Three servo motors on each robot carry a toothed belt pulley on a keyed shaft. Pressing a pulley on would send the force through the motor's bearings, so it slides on and something must hold it axially. That is your part.

Take the shaft's end face as datum. The shaft is 35 across with an M12 thread 25 deep in its end. The pulley's bore fits it closely, and its outer face is nominally level with the shaft's end. At its other end the pulley stands against a shaft shoulder. The belt's teeth begin 52 across, so stay inside that.

The screw is an M12 × 30 countersunk, with thread lock, tightened to 40 N m. The key takes the torque. The motors reverse all day. 360 a year.

The cap must press on the pulley and never on the shaft, though the two faces are level. So its underside has a recess 36 across and 1 mm deep, and it bears only on a ring from 36 to 46.

At 40 N m the screw pulls about 40 / (0.2 × 0.012) = 17 kN. Over that ring's 644 mm² this is 26 MPa, easy for C45 and for the pulley.

The height is 9 mm. The 90° countersink for the M12 head takes 6.7 and the recess 1, which leaves a 1.3 mm land at the bore. The screw's head ends flush, and 21 mm of it reach into the 25 mm thread.

Everything is round, so it is turned and countersunk from the bar, parted, then turned over to face and recess it. It is blackened.

The part in CadQuery (millimetres):

```python
"""Pulley cap. Clamps a keyed motor pulley against its shaft's shoulder, so that nothing is pressed through the motor's bearings. Origin on the face that bears."""

import cadquery as cq

CLEAR = {4: 4.5, 5: 5.5, 6: 6.6, 8: 9, 10: 11, 12: 13.5, 16: 17.5, 20: 22}
SUNK_HEAD = 26.9  # ISO 10642 M12
PULLEY_CAP = 46
CAP_RECESS = (36, 1)
CAP_T = 8

recess, depth = CAP_RECESS
top = CAP_T + depth

result = (
    cq.Workplane("XY")
    .circle(PULLEY_CAP / 2)
    .extrude(top)
    .faces(">Z")
    .edges()
    .chamfer(1)
    .cut(cq.Workplane("XY").circle(recess / 2).extrude(depth))
    .faces(">Z")
    .workplane(origin=(0, 0, top))
    .cskHole(CLEAR[12], SUNK_HEAD, 90)
)
```
